- Lines the bay of a tube block at 0 to 100 °C, and hangs the heat unit under the case's deck.
- Datum: centre of the heat sink's top face.
- Sink: M3 threads at (±44.5, ±25.5). With what it carries it weighs 0.5 kg.
- Inside: plate 69 x 45 from z 4 to 12, sealed in with poured silicone up to z 9.5; block 70 x 46 from z 12 to 44, lifted out upward.
- Deck: screw bosses end at z 27.5, at (±22, ±35). A foam ring 3 thick is pressed there by a rib that ends at z 29.5. The opening above is 76.5 x 51.5.
- Leads of a sensor and a cut-out leave to the front at x ±24.2, from z 4.
- Water above the silicone drains to the rear at x 10.5 into a 6 x 4 hose, which then drops at y 41.
- 3,000 a year.

Glass-filled PBT stays stiff beside a 100 °C block and carries the hanging weight. The bay clears the block by 0.5 mm a side at the bottom. Half a degree of draft opens it to 0.7 mm at the top, which suits both the mould and lifting the block out.

Outside, the collar is 76 x 51 mm at the top and passes the deck's opening. A 2.5 mm brim carries the foam ring and has ears out to the four deck screws. Four hollow legs stand on the sink. Their screw heads sit at the bottom on a 2 mm floor, so short M3 x 6 screws do.

The drain spigot slants down at 40 degrees, so the hose turns downward on a 21 mm radius without a kink. Its 3 mm bore is drilled after moulding. Two windows in the front wall let the leads out.

The part in build123d (millimetres):

```python
"""Collar. The sink's top face, z 0 in the brief, lies at z = 60 here; x and y are the same."""

import math
from build123d import *

WALL = 2.5
CORE_DRAFT = 0.5
M3_CLEAR = 3.4
BLOCK_L = 70
BLOCK_W = 46
BLOCK_TOP = 104
BLOCK_R = 1
BLOCK_H = 32
BLOCK_Z = BLOCK_TOP - BLOCK_H
CARRIER_W = 45
CARRIER_T = 8
MODULE_T = 4
CARRIER_Z = BLOCK_Z - CARRIER_T
SINK_Z = CARRIER_Z - MODULE_T
POCKET_X = 24.2  # sensor on the left, cut-out on the right
CUTOUT_W = 7
CUTOUT_T = 3.2
COLLAR_L, COLLAR_W, COLLAR_R, COLLAR_TOP, BAY_GAP = 76, 51, 1.5, 103, 0.4
BRIM_L, BRIM_W, BRIM_Z, BRIM_T = 99, 61, 85, 2.5
HANGERS = [(x, y) for x in (-22, 22) for y in (-35, 35)]  # screws into the deck
LEGS = [(x, y) for x in (-44.5, 44.5) for y in (-25.5, 25.5)]  # screws into the sink
LEG_D, LEG_BORE_D, LEG_FLOOR = 9, 6.2, 2
GUTTER_Z = BLOCK_Z - 2.5  # sealant fills the gap round the carrier up to here
DRAIN_X, DRAIN_D, SPIGOT_D, SPIGOT_L = 10.5, 3, 4.6, 13  # leads from the gutter through a hose to the bench
DRAIN_FALL = 40  # the spigot slants down, so that the hose bends without a kink
DRAIN_Y, DRAIN_Z = BLOCK_W / 2 + BAY_GAP, GUTTER_Z + DRAIN_D / 2 / math.cos(math.radians(DRAIN_FALL))
DRAIN = Plane(Pos(DRAIN_X, DRAIN_Y, DRAIN_Z) * Rot(-90 - DRAIN_FALL, 0, 0))
THIN = 1.5
ON_FLOOR = (Align.CENTER, Align.CENTER, Align.MIN)


def rise(run, angle):
    return run * math.tan(math.radians(angle))


def lead_windows():
    """For the leads of sensor and cut-out."""
    with BuildPart() as p:
        with BuildSketch(Plane.XZ.offset(CARRIER_W / 2 - 1)):
            with Locations((-POCKET_X, CARRIER_Z), (POCKET_X, CARRIER_Z)):
                Trapezoid(CUTOUT_W + 1, CUTOUT_T + 1, 85, align=(Align.CENTER, Align.MIN))
        extrude(amount=2 * WALL)
    return p.part


def bay():
    """The room for carrier and block; it widens upward."""
    grow = 2 * (BAY_GAP + rise(COLLAR_TOP - CARRIER_Z, CORE_DRAFT))
    with BuildPart() as p:
        with BuildSketch(Plane.XY.offset(COLLAR_TOP)):
            RectangleRounded(BLOCK_L + grow, BLOCK_W + grow, BLOCK_R)
        extrude(amount=CARRIER_Z - COLLAR_TOP, taper=CORE_DRAFT)
    return p.part


grow = rise(COLLAR_TOP - BRIM_Z, CORE_DRAFT)
with BuildPart() as p:
    with BuildSketch(Plane.XY.offset(BRIM_Z)) as waist:
        RectangleRounded(COLLAR_L + 2 * grow, COLLAR_W + 2 * grow, COLLAR_R + grow)
    extrude(amount=COLLAR_TOP - BRIM_Z, taper=CORE_DRAFT)
    fillet(p.faces().sort_by(Axis.Z)[-1].edges(), 0.5)
    extrude(waist.sketch, amount=CARRIER_Z - BRIM_Z, taper=CORE_DRAFT)
    with BuildSketch(Plane.XY.offset(BRIM_Z)):
        RectangleRounded(BRIM_L, BRIM_W, 5)
        with Locations([(x, 0) for x, y in HANGERS if y > 0]):
            SlotCenterToCenter(2 * HANGERS[-1][1], 9, rotation=90)
        with Locations(HANGERS):
            Circle(M3_CLEAR / 2, mode=Mode.SUBTRACT)
    extrude(amount=BRIM_T)
    with BuildSketch(Plane.XY.offset(BRIM_Z)):  # webs to the legs
        with Locations([(0, y - math.copysign(2, y)) for x, y in LEGS if x > 0]):
            Rectangle(2 * LEGS[-1][0], THIN)
    extrude(amount=CARRIER_Z - BRIM_Z, taper=CORE_DRAFT)
    with Locations([(x, y, SINK_Z) for x, y in LEGS]):
        Cone(LEG_D / 2, LEG_D / 2 + rise(BRIM_Z - SINK_Z, CORE_DRAFT), BRIM_Z - SINK_Z, align=ON_FLOOR)
        Cylinder(M3_CLEAR / 2, LEG_FLOOR, align=ON_FLOOR, mode=Mode.SUBTRACT)
        with Locations((0, 0, LEG_FLOOR)):
            Cone(LEG_BORE_D / 2, LEG_BORE_D / 2 + rise(BRIM_Z + BRIM_T - SINK_Z, CORE_DRAFT), BRIM_Z + BRIM_T - SINK_Z, align=ON_FLOOR, mode=Mode.SUBTRACT)
    with Locations(DRAIN):  # spigot for the drain hose
        Cone(SPIGOT_D / 2 + 0.2, SPIGOT_D / 2, SPIGOT_L, align=ON_FLOOR)
        Hole(DRAIN_D / 2, SPIGOT_L)
    add([bay(), lead_windows()], mode=Mode.SUBTRACT)

result = p.part
```
